The base of a limit switch box sits on a flat bracket, which holds it from below by four M6 screws on a 50 mm circle at 45 degrees. Coordinates start at the shaft's axis on the bracket's face. A bronze bush, 14 mm outside and 20 mm long, stands there from height 0. Two stacked microswitches share M3 screws at (13.2, 29.8) and (-9.7, 21.1), seated at height 18. A terminal strip has 7 mm wide ears with M3 screws at (46.1, 9.3) and (18.7, -31.3), at 24.5; a cable clip screws down with M3 at (26, 9), at 22.5. The cover joins at 32, with M5 screws at x = -36 and 59, y = ±37.5. Provide two opposite G1/2 cable entries and an M4 earth point. It must keep out hose water (IP65) and give 6,000 bases a year.

So many seats at different heights suit a die casting: A380, machined where it mates, and painted black outside.

The floor lies 15.5 mm up, on a 34 mm square pedestal and four screw posts that reach down to the bracket. A ring-shaped pocket from below keeps the metal round the bush from becoming a lump. Walls are mostly 2.5 mm with about 2 degrees of draft.

Cables need depth, so a trough runs between the two entries at x = 44, well below the terminals. Its ends are thickened to 13 mm for the G1/2 threads, with flat spot faces outside for the glands' seals.

The switches, strip, clip and earth screw stand on cast posts. Two low ribs on each strip post locate the strip's ears while it is screwed down. The 5 mm rim carries a groove 1.4 mm deep, which squeezes a 1.8 mm cord by 0.4 mm.

The part in build123d (millimetres):

```python
"""Box base."""

from collections import namedtuple
from math import atan2, cos, degrees, hypot, radians, sin, tan
from build123d import *

X, Y, Z = Vector(1, 0, 0), Vector(0, 1, 0), Vector(0, 0, 1)
CUT = Mode.SUBTRACT
SIDES = (1, -1)
Holes = namedtuple("Holes", "at way d depth pitch end", defaults=(0, "point"))  # end: point (carbide drill), twist (jig drill), flat or through
Ring = namedtuple("Ring", "bore outside length")


def corners(a, b):
    return [(a, b), (-a, b), (-a, -b), (a, -b)]


def polar(r, angle):
    return r * cos(radians(angle)), r * sin(radians(angle))


F05 = corners(*polar(25, 45))
ENTRY, ENTRY_PITCH = 20.96, 1.814
DRILL_POINT = 140
TWIST_POINT = 118
BOX_SIDES = [((-42.5, 0), X, 120), ((66.5, 0), -X, 250), ((10, -43), Y, 185), ((10, 43), -Y, 185)]  # crest, way inward, radius
BOX_CORNER, BOX_WALL, RIM_W, BOX_DRAFT = 16, 2.5, 5, 2
BOWL_Z = 13
TRAY_Z = 21.5
BAND_Z = 26
SPLIT = 32
BOWL_R, BOWL_TOP_R, BOX_FLOOR, PEDESTAL_W, POST_D = 37, 41, BOWL_Z + BOX_WALL, 34, 11.5
TROUGH_X, TROUGH_Z, TROUGH_R, TROUGH_Y, TROUGH_WALL, PASSAGE_W, SPOT_FACE = 44, 16, 13.5, 41, 13, 68, 28
COVER_SCREWS = [(x, s * 37.5) for x in (-36, 59) for s in SIDES]
LUG_BOTTOM = 15
BOX_GROOVE_W = 2.2
BOX_GROOVE_DEPTH = 1.4
SHAFT_D = 10
SHAFT_BUSH = Ring(SHAFT_D, 14, 20)
SWITCH_Y = 25.5
SWITCH_Z = 18
SWITCH_TURN = -4
SWITCH_SCREWS = [(s * 11.1, SWITCH_Y + s * 5.15) for s in SIDES]
STRIP_AT = (33, 9)
STRIP_Z = TRAY_Z + 3
STRIP_TURN = -34
STRIP_EAR = 24.5
STRIP_EAR_W, STRIP_RIB, STRIP_LIP = 7, (3.5, 1.6), 1.5  # two ribs of each post stand up round the strip's ear and locate it
SWITCH_PLACE, STRIP_PLACE = Rot(0, 0, SWITCH_TURN) * Pos(0, 0, SWITCH_Z), Rot(0, 0, STRIP_TURN) * Pos(*STRIP_AT, STRIP_Z)  # the tabs point past the strip into the cable room
LOOM_CLIP, CLIP_REACH, CLIP_PLACE = Ring(5, 7, 7), 7.5, STRIP_PLACE * Pos(-9, 13, -3.5)  # keeps the switch leads off the cams
CLIP_TAB_T = LOOM_CLIP.outside - LOOM_CLIP.bore
CLIP_SEAT = (-CLIP_REACH, 0, LOOM_CLIP.outside / 2 - CLIP_TAB_T)
EARTH = (-15, -22)
POST_THREADS = Holes([(x, y, 0) for x, y in F05], Z, 6, 10, 1)
LUG_THREADS = Holes([(x, y, SPLIT) for x, y in COVER_SCREWS], -Z, 5, 8, 0.8)
SWITCH_THREADS = Holes([(SWITCH_PLACE * Pos(at)).position for at in SWITCH_SCREWS], -Z, 3, 5.5, 0.5)
STRIP_THREADS = SWITCH_THREADS._replace(at=[(STRIP_PLACE * Pos(0, s * STRIP_EAR)).position for s in SIDES])
CLIP_THREAD = Holes([(CLIP_PLACE * Pos(CLIP_SEAT)).position], -Z, 3, 6.5, 0.5)
EARTH_THREAD = Holes([(*EARTH, STRIP_Z + 1)], -Z, 4, 8, 0.7)
BUSH_SEAT = Holes([(0, 0, 0)], Z, SHAFT_BUSH.outside, SHAFT_BUSH.length, end="through")
ENTRIES = [Holes([(TROUGH_X, s * TROUGH_Y, TROUGH_Z)], Y * -s, ENTRY, TROUGH_WALL, ENTRY_PITCH, "through") for s in SIDES]


def level(z, x=0, y=0):
    return Plane((x, y, z), X, Z)


def revolved(points, on=Plane.XY, mode=Mode.ADD):
    """Revolves a closed (radius, height) outline about the normal of a plane."""
    with BuildSketch(Plane(on.origin, on.x_dir, -on.y_dir)) as half:
        Polygon(*points, align=None)
    revolve(half.sketch, Axis(on.origin, on.z_dir), mode=mode)


def turned(profile, on=Plane.XY, mode=Mode.ADD):
    revolved([(0, profile[0][1]), *profile, (0, profile[-1][1])], on, mode)


def boss(on, d, height, draft=0, mode=Mode.ADD):
    """A round boss or pocket that narrows away from its plane."""
    turned([(d / 2, 0), (d / 2 - abs(height) * tan(radians(draft)), height)], on, mode)


def tap_drill(holes):
    """Diameter and depth of the drilled hole."""
    return round((holes.d - holes.pitch) * 20) / 20, holes.depth + (holes.end != "through") * 1.6 * holes.pitch


def drilled(*tables):
    for holes in tables:
        d, depth = tap_drill(holes)
        wall = [(holes.d / 2, 0), (holes.d / 2, holes.depth)] + [(d / 2, holes.depth), (d / 2, depth)] * (depth > holes.depth)
        point = d / 2 * tan(radians(90 - {"point": DRILL_POINT, "twist": TWIST_POINT}.get(holes.end, 180) / 2))
        for at in holes.at:
            revolved([(0, 0), *wall, (0, depth + point)], Plane(at, z_dir=holes.way), CUT)


def rounded(points):
    """A polygon of (x, y, corner radius)."""
    with BuildSketch() as shape:
        Polygon(*[p[:2] for p in points], align=None)
        for x, y, r in points:
            if r:
                fillet(shape.vertices().sort_by_distance((x, y, 0))[0], r)
    return shape.face()


def edges_at(builder, axis, value):
    """The edges that lie in one plane square to an axis."""
    along = lambda p: abs(p.dot(axis) - value) < 1e-4
    return builder.edges().filter_by(lambda e: all(along(e @ t) for t in (0, 0.3, 0.6)))


def box_plan(inset=0):
    with BuildSketch() as shape:
        Circle(4 * BOWL_R)
        for crest, inward, r in BOX_SIDES:
            with Locations(Plane(Vector(crest) + inward * r, inward, Z)):
                Circle(r - inset, mode=Mode.INTERSECT)
        fillet(shape.vertices(), BOX_CORNER - inset)
    return shape.face()


def box_tier(inset, z0, z1, draft=BOX_DRAFT, mode=Mode.ADD):
    """The box's outline, narrowing from one height to another."""
    tier = extrude(box_plan(inset), abs(z1 - z0), taper=draft, mode=Mode.PRIVATE)
    add(Pos(0, 0, z0) * Rot(180 * (z1 < z0), 0, 0) * tier, mode=mode)


def corner_lug(x, y, height, web):
    """A screw boss and its web, from the joint up or down."""
    with BuildPart() as lug:
        boss(level(SPLIT, x, y), POST_D + 0.5, height, 1.5)
        fillet(edges_at(lug, Z, SPLIT + height), 0.6)
        with BuildSketch(level(SPLIT, x, y)):
            Rectangle(POST_D, 7, rotation=degrees(atan2(-y, -x)), align=(Align.MIN, Align.CENTER))
        extrude(amount=web, taper=BOX_DRAFT)
    add(lug.part)


def trough(r):
    """The cable room between the two entries."""
    lean, end = tan(radians(1.5)), TROUGH_Y + 0.3
    with BuildPart() as room:
        with BuildSketch(Plane.XZ):
            add(rounded([(TROUGH_X + s * (r + (z - TROUGH_Z) * lean), z, corner) for s, z, corner in
                         ((1, TROUGH_Z - r, r - 0.3), (1, SPLIT, 0), (-1, SPLIT, 0), (-1, TROUGH_Z - r, r - 0.3))]))
        extrude(amount=2 * TROUGH_Y, both=True)
        with BuildSketch(Plane.YZ):
            Polygon((-end, 0), (end, 0), (end + SPLIT * lean, SPLIT), (-end - SPLIT * lean, SPLIT), align=None)
        extrude(amount=2 * TROUGH_X, mode=Mode.INTERSECT)
        fillet(room.edges().filter_by(lambda e: abs((e @ 0.5).Y) > TROUGH_Y and (e @ 0.5).Z < SPLIT - 1), 1.5)
    return room.part


def entry_boss():
    """Carries a cable entry's thread on inside the wall."""
    inner = TROUGH_Y - TROUGH_WALL
    with BuildPart() as part:
        with BuildSketch(Plane.XZ), Locations((TROUGH_X, TROUGH_Z)):
            Circle(TROUGH_R - 0.7)
        extrude(amount=1 - TROUGH_Y)
        with BuildSketch(Plane.YZ):
            Polygon((inner, 0), (TROUGH_Y, 0), (TROUGH_Y, SPLIT), (inner + SPLIT * tan(radians(BOX_DRAFT)), SPLIT), align=None)
        extrude(amount=2 * TROUGH_X, mode=Mode.INTERSECT)
    return part.part


def strip_post(side, foot):
    with BuildPart() as part:
        seat = Plane(STRIP_PLACE * Pos(0, side * STRIP_EAR))
        boss(seat, STRIP_EAR_W, foot - STRIP_Z, -BOX_DRAFT)
        with BuildSketch(seat.offset(STRIP_LIP)):
            with PolarLocations(STRIP_EAR_W / 2, 2, side * 90 - 45, 180):
                SlotOverall(*STRIP_RIB)
        extrude(amount=foot - STRIP_Z - STRIP_LIP, taper=-BOX_DRAFT)
        boss(seat, STRIP_EAR_W + 0.3, STRIP_LIP, -8, CUT)
    return part.part


def base_casting():
    with BuildPart() as part:
        box_tier(0, SPLIT, BAND_Z)
        box_tier(1, BAND_Z, TRAY_Z)
        fillet(edges_at(part, Z, TRAY_Z), 0.4)
        turned([(BOWL_R, BOWL_Z), (BOWL_TOP_R, TRAY_Z)])
        with BuildSketch(level(TRAY_Z, TROUGH_X / 2)):
            Rectangle(TROUGH_X, PASSAGE_W)
        extrude(amount=BOWL_Z - TRAY_Z, taper=BOX_DRAFT)
        fillet(edges_at(part, Z, BOWL_Z), 1.5)
        with BuildSketch(level(BOWL_Z)):
            Rectangle(PEDESTAL_W, PEDESTAL_W)
        extrude(amount=-BOWL_Z, taper=BOX_DRAFT)
        for x, y in F05:
            boss(level(BOWL_Z, x, y), POST_D, -BOWL_Z, BOX_DRAFT)
        boss(level(BOWL_Z, -PEDESTAL_W / 2), 6, -7, 3)
        revolved([(10, BOWL_Z), (9.3, 0), (14.7, 0), (14, BOWL_Z)], mode=CUT)
        fillet(edges_at(part, Z, BOWL_Z).filter_by(lambda e: hypot(*tuple(e @ 0.5)[:2]) < BOWL_R - 5), 1)
        add(trough(TROUGH_R))
        for x, y in COVER_SCREWS:
            corner_lug(x, y, (LUG_BOTTOM if x < 0 else TRAY_Z - 1) - SPLIT, TRAY_Z + 1 - SPLIT)
        with BuildPart(mode=CUT):  # the room inside
            add(trough(TROUGH_R - BOX_WALL))
            box_tier(RIM_W + 0.3, SPLIT, 0, 3, Mode.INTERSECT)
            add(strip_post(1, TROUGH_Z - TROUGH_R), mode=CUT)
        box_tier(RIM_W, SPLIT, TRAY_Z + BOX_WALL, 3, CUT)
        turned([(BOWL_R - 2, BOX_FLOOR), (BOWL_R - 0.7, SWITCH_Z + 0.5), (BOWL_R - 0.3, TRAY_Z + BOX_WALL)], mode=CUT)
        with BuildSketch(level(TRAY_Z + BOX_WALL, TROUGH_X / 2)):
            Rectangle(TROUGH_X, PASSAGE_W - 2 * BOX_WALL)
        extrude(amount=BOWL_Z - TRAY_Z, taper=3, mode=CUT)
        boss(level(BOX_FLOOR), SHAFT_BUSH.outside + 6, SHAFT_BUSH.length - BOX_FLOOR, 3)
        add([entry_boss(), entry_boss().mirror(Plane.XZ)])
        add([strip_post(s, BOX_FLOOR) for s in SIDES])
        boss(Plane(CLIP_THREAD.at[0]), LOOM_CLIP.length, BOX_FLOOR - CLIP_THREAD.at[0].Z, -3)
        for x, y, z in SWITCH_THREADS.at:
            boss(level(BOX_FLOOR, x, y), 6.3, z - BOX_FLOOR, 3)
            boss(level(BOWL_Z, x, y), 7, -3.5, 3)
        boss(level(BOX_FLOOR, *EARTH), 9, EARTH_THREAD.at[0][2] - BOX_FLOOR, 3)
        with BuildSketch(level(SPLIT)):
            add(box_plan((RIM_W - BOX_GROOVE_W) / 2))
            add(box_plan((RIM_W + BOX_GROOVE_W) / 2), mode=CUT)
        extrude(amount=-BOX_GROOVE_DEPTH, mode=CUT)
    return part.part


with BuildPart() as part:
    add(base_casting())
    for entry in ENTRIES:
        boss(Plane(entry.at[0], z_dir=entry.way), SPOT_FACE, -POST_D, mode=CUT)
    drilled(POST_THREADS, LUG_THREADS, SWITCH_THREADS, STRIP_THREADS, CLIP_THREAD, EARTH_THREAD, BUSH_SEAT, *ENTRIES)

result = part.part
```
